We need the wall that closes one side of a linear slide and holds up its dust strip. Take x from mid-length, y from the centreline, z from the mounting face.

It stands on the bed at z 21.5, outside a rib whose outer face is y 16.9 and top z 23. End-block lugs touch it at y 16.4, with M3 threads at x ±215, z 27.5; the blocks' faces are 442 mm apart. The carriage passes inside: half-width 15.5 up to z 32.6, tapering at 30 degrees from vertical to 9.7, then straight up. The table passes above z 48.6.

On top, at z 48, a 31 mm wide steel strip lies on magnetic tape, 3 x 0.8 mm, centred at y 13.5. Outside, clip-in sensors need a groove at z 43.2: mouth 3.8 mm, inside 5.8 mm, 4.5 mm deep. Keep within y 27. Loads are light: the strip's pull is 4 N. Dusty air; 3,000 a year.

Sensor groove, tape groove and foot all run the full length, so one extruded profile in 6063-T6 makes them together. What remains is sawing, two 3.4 mm holes and anodising.

The wall is 1.8 mm thick where it only closes the side. At the foot it thins to 1.1 mm to step round the rib, 0.2 mm clear of it, so the rib stops the foot from being pushed in. It doesn't keep the wall upright: the rib is only 1.5 mm high, and the top would lean in 26.5 x 0.2 / 1.5 = 3.5 mm before the foot touched it, with the carriage's neck 1.2 mm away. The lugs and their screws hold the wall upright at its ends, and its own stiffness does so between them, under these light loads.

The head thickens to y 19.5 to hold the sensor groove, with 1.4 mm of metal behind it. Above that a lip reaches in to y 10.9. This carries the tape under the strip's edge and still leaves the carriage's neck 1.2 mm. The tape lies flush in its groove, so the strip rests flat.

The length is 441.4 mm, 0.3 mm short at each end, so the wall never holds the end blocks off the bed.

The model, in build123d:

```python
"""Side wall."""

import math
from build123d import *

STROKE = 300
AXIS_Z = 27.5
CLEAR = {2: 2.4, 2.5: 2.9, 3: 3.4, 4: 4.5}
BASE_L = STROKE + 142
BASE_H = 21.5
RIB_Z = (20.4, 23)
WALL_Y, WALL_T, WALL_FOOT, WALL_TOP, WALL_L = 16.4, 1.8, 1.1, 48, BASE_L - 0.6
HEAD_Y, HEAD_Z, HEAD_BACK, LIP_Y, LIP_Z = 19.5, 38.6, 13.6, 10.9, 45.6
SENSOR_Z, SENSOR_MOUTH, SENSOR_H, SENSOR_Y = 43.2, 3.8, 5.8, (15, 18.2)
WALL_SCREW = BASE_L / 2 - 6
TAPE_Y, TAPE_W, TAPE_T = 13.5, 3, 0.8


def flank(y):
    """The plane of a side face; its coordinates are x and z, mirrored in x on the +y side."""
    side = math.copysign(1, y)
    return Plane((0, y, 0), x_dir=(-side, 0, 0), z_dir=(0, side, 0))


def turned(points):
    """A solid of revolution about Z from (radius, z) points."""
    with BuildPart() as p:
        with BuildSketch(Plane.XZ):
            Polygon(*points, align=None)
        revolve(axis=Axis.Z)
    return p.part


def bore(*steps, lead_in=0.0):
    """A hole that goes down from Z = 0 in steps of (diameter, depth)."""
    points, z = [(0, 0)], 0
    for d, depth in steps:
        points += [(d / 2 + lead_in, 0), (d / 2, -lead_in)] if lead_in and not z else [(d / 2, z)]
        z = -depth
        points.append((d / 2, z))
    return turned([*points, (0, z)])


def cut(tool, plane, points):
    with Locations(plane), Locations(*points):
        add(tool, mode=Mode.SUBTRACT)


def wall_outline():
    """The side wall's section, with the groove for clip-in sensors outside and the one for the magnetic tape on top."""
    out, (back, front), tape = WALL_Y + WALL_T, SENSOR_Y, TAPE_W / 2 + 0.1
    mouth, room, b, foot, step = SENSOR_MOUTH / 2, SENSOR_H / 2, 0.8, out - WALL_FOOT, RIB_Z[1] + 0.3
    return [
        (WALL_Y, step + foot - WALL_Y), (foot, step), (foot, BASE_H), (out, BASE_H),
        (out, HEAD_Z - (HEAD_Y - out)), (HEAD_Y, HEAD_Z), (HEAD_Y, SENSOR_Z - mouth), (front, SENSOR_Z - mouth),
        (front, SENSOR_Z - room), (back + b, SENSOR_Z - room), (back, SENSOR_Z - room + b), (back, SENSOR_Z + room - b), (back + b, SENSOR_Z + room),
        (front, SENSOR_Z + room), (front, SENSOR_Z + mouth), (HEAD_Y, SENSOR_Z + mouth), (HEAD_Y, WALL_TOP - b), (HEAD_Y - b, WALL_TOP),
        (TAPE_Y + tape, WALL_TOP), (TAPE_Y + tape, WALL_TOP - TAPE_T), (TAPE_Y - tape, WALL_TOP - TAPE_T), (TAPE_Y - tape, WALL_TOP),
        (LIP_Y, WALL_TOP), (LIP_Y, LIP_Z), (HEAD_BACK, LIP_Z), (HEAD_BACK, SENSOR_Z - room), (WALL_Y, SENSOR_Z - room - (WALL_Y - HEAD_BACK))]


with BuildPart() as p:
    with BuildSketch(Plane.YZ):
        Polygon(*wall_outline(), align=None)
    extrude(amount=WALL_L / 2, both=True)
    cut(bore((CLEAR[3], WALL_T)), flank(WALL_Y + WALL_T), [(s * WALL_SCREW, AXIS_Z) for s in (-1, 1)])

result = p.part
```
